- The last link before a welding robot's tool flange: it swings about the bend axis (y) and houses the gears of the tool axis (z). Datum: where the two axes cross.
- Bend drive: a 90 mm reducer ring with its face at y = -82, covered by a 3 mm bearing plate; eight M3 screws on an 84 mm circle. The fixed arm ends at y = -88.
- Tool drive: ring gear 101 mm across, at z = -52 to -44; lip seal 56 x 66 x 5 above it; pinion axis at y = -56.8, with a 10 x 22 x 6 bearing; bevel gears round y = -56.8, z = 0, needing a 48 mm bore.
- A gear housing bolts on below z = -53. It carries the pinion's other bearing, and the ring gear's bearing in an eccentric ring, which is turned to set the backlash.
- A cap closes the bevel bore at y = -40, with three M3 screws on a 59 mm circle.
- The bend's zero is set by a gauge with two 4 mm pins, one in the fixed arm and one in the head's top at y = -70.
- The torch cable enters the tool axis from above, through at least 50 mm.
- Loads: 6 kg tool, 34 N·m bend, 25 N·m roll. Greased inside, spatter outside.
- 400 a year.

The cable needs the space above the tool axis, so the head hangs from the bend drive on one side: a 112 mm barrel from y = -87 to -40, with a 116 mm ring under it. The barrel clears the fixed arm by 1 mm.

Mass here loads every joint behind it, so it is aluminium, cast in sand and aged to T6. I leave out cores. Every hollow is round and reachable, so boring opens them all: the 90 mm seat, the 48 mm bevel room, and the 103 mm gear room with the seal's seat and a 58 mm cable mouth above it.

Seal seat, pinion bearing seat and pin holes are bored from the same side, which holds their places to each other. The gear room only clears the ring gear: the eccentric ring in the housing sets the pinion's distance to the tool axis. Two 4 mm pins in the seam line up the pinion's other bearing, in the housing below.

The M3 screws pass right through the barrel from its free side, as the drive side is hidden. Plugged ports let grease in over the bevels and out beside the ring gear.

CAD program (CadQuery, mm):

```python
"""Wrist head."""

import math
import cadquery as cq

LEAD_IN = 0.5
SLIDE = 0.02  # play of a ball bearing's outer ring in its seat, and of an eccentric
DRILL_POINT, TWIST_DRILL_POINT = 140, 118
PITCH = {3: 0.5, 4: 0.7}
PLUG_PITCH = 1
CLEARANCE = {3: 3.4}
COUNTERBORE = {3: 6}


def spot(radius, angle, centre=(0, 0)):
    return centre[0] + radius * math.cos(math.radians(angle)), centre[1] + radius * math.sin(math.radians(angle))


def polar(radius, count, start=0, centre=(0, 0)):
    return [spot(radius, start + k * 360 / count, centre) for k in range(count)]


def outline(workplane, rim):
    """Draws a rim: a list of circles (u, v, radius) with a belt round them; a negative radius is a hollow."""
    pairs = list(zip(rim, rim[1:] + rim[:1]))
    facing = [math.degrees(math.atan2(b[1] - a[1], b[0] - a[0]) - math.acos((a[2] - b[2]) / math.dist(a[:2], b[:2]))) for a, b in pairs]
    path = workplane.moveTo(*spot(rim[0][2], facing[-1], rim[0]))
    for k, (here, there) in enumerate(pairs):
        sweep = (facing[k] - facing[k - 1]) % 360 - 360 * (here[2] < 0)
        path = path.threePointArc(spot(here[2], facing[k - 1] + sweep / 2, here), spot(here[2], facing[k], here))
        path = path.lineTo(*spot(there[2], facing[k], there))
    return path.close()


def turned(points):
    """The half section through points (radius, depth), turned about z. Its mouth is at 0 and it sinks along +z."""
    return cq.Workplane("XZ").polyline(points).close().revolve(360, (0, 0, 0), (0, 1, 0)).val()


def bore(d, depth, lead=LEAD_IN):
    """A round seat with a lead-in."""
    r = d / 2
    return turned([(0, 0), (r + lead, 0), (r, lead), (r, depth), (0, depth)])


def drilled(d, depth, drill, drill_depth, point=DRILL_POINT):
    """A tapped or reamed hole, with the end of its drill. drill_depth is to the drill's full diameter."""
    tip = drill_depth + drill / 2 / math.tan(math.radians(point / 2))
    points = [(0, 0), (d / 2, 0), (d / 2, depth), (drill / 2, depth), (drill / 2, drill_depth), (0, tip)]
    return turned(list(dict.fromkeys(points)))


def tapped(d, depth, pitch):
    return drilled(d, depth, round(d - pitch + 0.01, 1), depth + 2 * pitch)


def sunk(tool, plane, origin, points=((0, 0),)):
    """The tool at each of the points, sunk along the normal of the plane."""
    return cq.Workplane(plane, origin=origin).pushPoints(points).eachpoint(lambda place: tool.moved(place), True)


BEVEL_GEAR_BEARING = (10, 22, 6)
J6_TOP_SEAL = (56, 66, 5)
J6_PINION_WASHER = (17, 21.8, 0.25, 1)
WAVE_OUTPUT = 90
WAVE_LENGTH = 19
WAVE_SEAT, WAVE_OUTPUT_BOLTS = -101, (42, 12, 15)
WAVE_FACE = WAVE_SEAT + WAVE_LENGTH
J5_MASTERING = (-101, -70)  # y on the beam and on the head, both on top; the gauge has two pins
HEAD_BARREL, HEAD_RADIUS, HEAD_OUTER, HEAD_INNER, HEAD_TOP, HEAD_SEAM, HEAD_BOTTOM = 56, 58, -87, -40, -35, -53, -74
HEAD_EARS = [(28, 48), (-28, 48)]
HEAD_RIM = [(-40, -76, 4), (0, 19, 100), (40, -76, 4), (56, -56, -12), (0, 0, HEAD_RADIUS), (*HEAD_EARS[0], 7), (0, 0, HEAD_RADIUS), (*HEAD_EARS[1], 7), (0, 0, HEAD_RADIUS), (-56, -56, -12)]
J6_MODULE = 0.8
J6_PINION_TEETH = 18
J6_GEAR_TEETH = 124
J6_PINION_CENTRE = (0, -J6_MODULE * (J6_PINION_TEETH + J6_GEAR_TEETH) / 2)
J6_GEAR_TOP = -44
PINION_BEARINGS = (-59, -33)
BEVEL_ROOM = 48
BEVEL_SPACER_START = PINION_BEARINGS[1] + BEVEL_GEAR_BEARING[2]
CARRIER_PLATE = 3
HEAD_DOWELS = [(-38, -45), (38, -45)]  # a round and a diamond pin line up the pinion's two bearings
HEAD_SCREWS = [p for p in polar(*WAVE_OUTPUT_BOLTS) if p[1] > -20]
HEAD_CAP_SCREWS = [spot(29.5, 90 + a) for a in (-100, 0, 100)]
J6_HOUSING_SCREWS = [(-21, -73), (21, -73), (-30, -58), (30, -58), *HEAD_EARS]

# the casting
ring = outline(cq.Workplane("XY", origin=(0, 0, HEAD_SEAM - 7)), HEAD_RIM).extrude(HEAD_TOP - HEAD_SEAM + 7)
ring = ring.faces(">Z").edges().fillet(3)
lens = [(-70, HEAD_SEAM - 2), (0, HEAD_SEAM - 4), (70, HEAD_SEAM - 2), (70, HEAD_TOP - 1.7), (0, HEAD_TOP - 0.2), (-70, HEAD_TOP - 1.7)]
ring = ring.intersect(cq.Workplane("XZ").polyline(lens).close().extrude(100, both=True))

head = cq.Workplane("XZ", origin=(0, HEAD_INNER + 4, 0)).circle(HEAD_BARREL).extrude(HEAD_INNER - HEAD_OUTER + 10)
head = head.faces(">Y").edges().fillet(9)
lens = [(-70, HEAD_OUTER - 1.5), (0, HEAD_OUTER - 3.5), (70, HEAD_OUTER - 1.5), (70, HEAD_INNER + 1), (0, HEAD_INNER + 3), (-70, HEAD_INNER + 1)]
head = head.intersect(cq.Workplane("XY").polyline(lens).close().extrude(100, both=True))
head = head.union(ring)

# J5 face, cap face and seam
head = head.cut(cq.Workplane("XZ", origin=(0, HEAD_OUTER, 0)).circle(85).extrude(8))
head = head.cut(cq.Workplane("XZ", origin=(0, HEAD_INNER, 13)).rect(112, 94).extrude(-8).edges("|Y").fillet(11))
head = head.cut(cq.Workplane("XY", origin=(0, 0, HEAD_SEAM)).rect(190, 240).extrude(-8))

# J5 output seat and bevel gear room
room_depth = HEAD_INNER - WAVE_FACE - CARRIER_PLATE + 1
head = head.cut(sunk(bore(WAVE_OUTPUT, WAVE_FACE + CARRIER_PLATE - HEAD_OUTER), "ZX", (0, HEAD_OUTER, 0)))
head = head.cut(sunk(bore(BEVEL_ROOM, room_depth), "XZ", (0, HEAD_INNER, 0)))

# J5 output holes and cap threads
cap_face = (0, HEAD_INNER, 0)
head = head.cut(cq.Workplane("XZ", origin=cap_face).pushPoints(HEAD_SCREWS).circle(CLEARANCE[3] / 2).extrude(room_depth))
head = head.cut(cq.Workplane("XZ", origin=cap_face).pushPoints(HEAD_SCREWS).circle(COUNTERBORE[3] / 2).extrude(4))
head = head.cut(sunk(tapped(3, 10 - 4 + 2 * PITCH[3], PITCH[3]), "XZ", cap_face, HEAD_CAP_SCREWS))

# ring gear room, top seal seat and cable mouth
seam = (0, 0, HEAD_SEAM)
gear_roof = J6_GEAR_TOP + 1
head = head.cut(sunk(bore(103, gear_roof - HEAD_SEAM), "XY", seam))
head = head.cut(sunk(bore(J6_TOP_SEAL[1], J6_TOP_SEAL[2]), "XY", (0, 0, gear_roof)))
head = head.cut(cq.Workplane("XY", origin=(0, 0, gear_roof + J6_TOP_SEAL[2])).circle(29).extrude(7))

# pinion room, pinion bearing seat and pinion shaft passage
bearing_stop = BEVEL_SPACER_START + J6_PINION_WASHER[3]
head = head.cut(cq.Workplane("XY", origin=(*J6_PINION_CENTRE, HEAD_SEAM)).circle(13).extrude(gear_roof - HEAD_SEAM))
head = head.cut(sunk(bore(BEVEL_GEAR_BEARING[1] + SLIDE, bearing_stop - gear_roof), "XY", (*J6_PINION_CENTRE, gear_roof)))
head = head.cut(cq.Workplane("XY", origin=(*J6_PINION_CENTRE, bearing_stop)).circle(8.5).extrude(5))

# housing threads and dowel holes
housing_grip = HEAD_SEAM - HEAD_BOTTOM - 4.5
head = head.cut(sunk(tapped(4, 25 - housing_grip + 2 * PITCH[4], PITCH[4]), "XY", seam, J6_HOUSING_SCREWS))
head = head.cut(sunk(drilled(4, 5, 3.8, 6), "XY", seam, HEAD_DOWELS))

# grease filler and its passage
filler = (-HEAD_BARREL, -60, 0)
head = head.cut(sunk(tapped(6, 6 + 2 * PLUG_PITCH, PLUG_PITCH), "YZ", filler))
head = head.cut(cq.Workplane("YZ", origin=filler).circle(2).extrude(35))

# grease drain
head = head.cut(cq.Workplane("YZ", origin=(-HEAD_RADIUS, 0, -47)).circle(3).extrude(7 + 2.5 * PLUG_PITCH))

# mastering hole: a twist drill, and the reamer goes down to its point
head = head.cut(sunk(drilled(4, 8, 3.8, 8, TWIST_DRILL_POINT), "YX", (0, J5_MASTERING[1], HEAD_BARREL)))

result = head
```
